In a robot's gripper, a crosshead on a screw moves two fingers. One link a side joins the crosshead to the finger's arm.

Positions are from the palm's origin, x forward and y outward, in mm:

| | Crosshead pin | Arm pin |
|---|---|---|
| Shut | 32.4, 11.5 | 78.9, 30.0 |
| Wide open | 49.0, 11.5 | 71.7, 56.1 |

- The crosshead's pin is 4 mm, fixed in a slot 6.4 mm wide. The slot's inner wall is at y = 6.
- The arm's pin is 6 mm, with 6.4 mm of room between spacers.
- Closing pulls the crosshead back with up to 1,500 N, shared by both links.
- The link turns on both pins, outdoors, with a little grease at most.
- 60 a year.

Both pin positions give the same distance, 50 mm, so a plain straight link does the job.

The pull is worst near wide open, where the link stands steep: 750 N/(22.7/50) = 1,650 N. I make it 6 mm thick, which leaves 0.4 mm of side play in the slot. The end at the crosshead is 10 mm wide. Less its hole, 5.95 × 6 mm remain, at 46 MPa, and the 4 mm pin presses with 1,650/(4 × 6) = 69 MPa. 6061-T6 carries both easily.

The crosshead end has a radius of 5 mm, since the slot's wall is only 5.5 mm from the pin. The other end has 6 mm, which keeps nearly the same section round its larger hole.

The outline is cut from sheet by laser. A laser-cut hole is too rough to turn on a pin, so both holes are drilled and reamed in a jig, to 4.10 and 6.13 mm. Hard anodising gives them a wearing surface. Its layer is 0.05 mm thick and grows half outward, which closes each hole by 0.05 mm, to the 4.05 and 6.08 mm in the program.

CAD program (CadQuery, mm):

```python
"""Drive link. The crosshead pin's hole is at the origin, and the arm pin's is on +x."""

import math
import cadquery as cq

DRIVE_LINK_L = 50
FINGER_T = 6


def polar(radius, degrees):
    return radius * math.cos(math.radians(degrees)), radius * math.sin(math.radians(degrees))


def tapered_loop(big, small, length):
    """The outline round two circles, of radius big at the origin and small on +x. Either may be the larger, and here it is the one on +x."""
    lean = math.degrees(math.acos((big - small) / length))
    root = [polar(big, a) for a in (lean, 180, -lean)]
    tip = [(length + x, y) for x, y in (polar(small, a) for a in (-lean, 0, lean))]
    return (
        cq.Workplane("XY")
        .moveTo(*root[0])
        .threePointArc(root[1], root[2])
        .lineTo(*tip[0])
        .threePointArc(tip[1], tip[2])
        .close()
    )


def make_drive_link():
    link = tapered_loop(5, 6, DRIVE_LINK_L).extrude(FINGER_T)
    link = link.cut(cq.Workplane("XY").circle(4.05 / 2).extrude(FINGER_T))
    return link.cut(cq.Workplane("XY").center(DRIVE_LINK_L, 0).circle(6.08 / 2).extrude(FINGER_T))


result = make_drive_link()
```
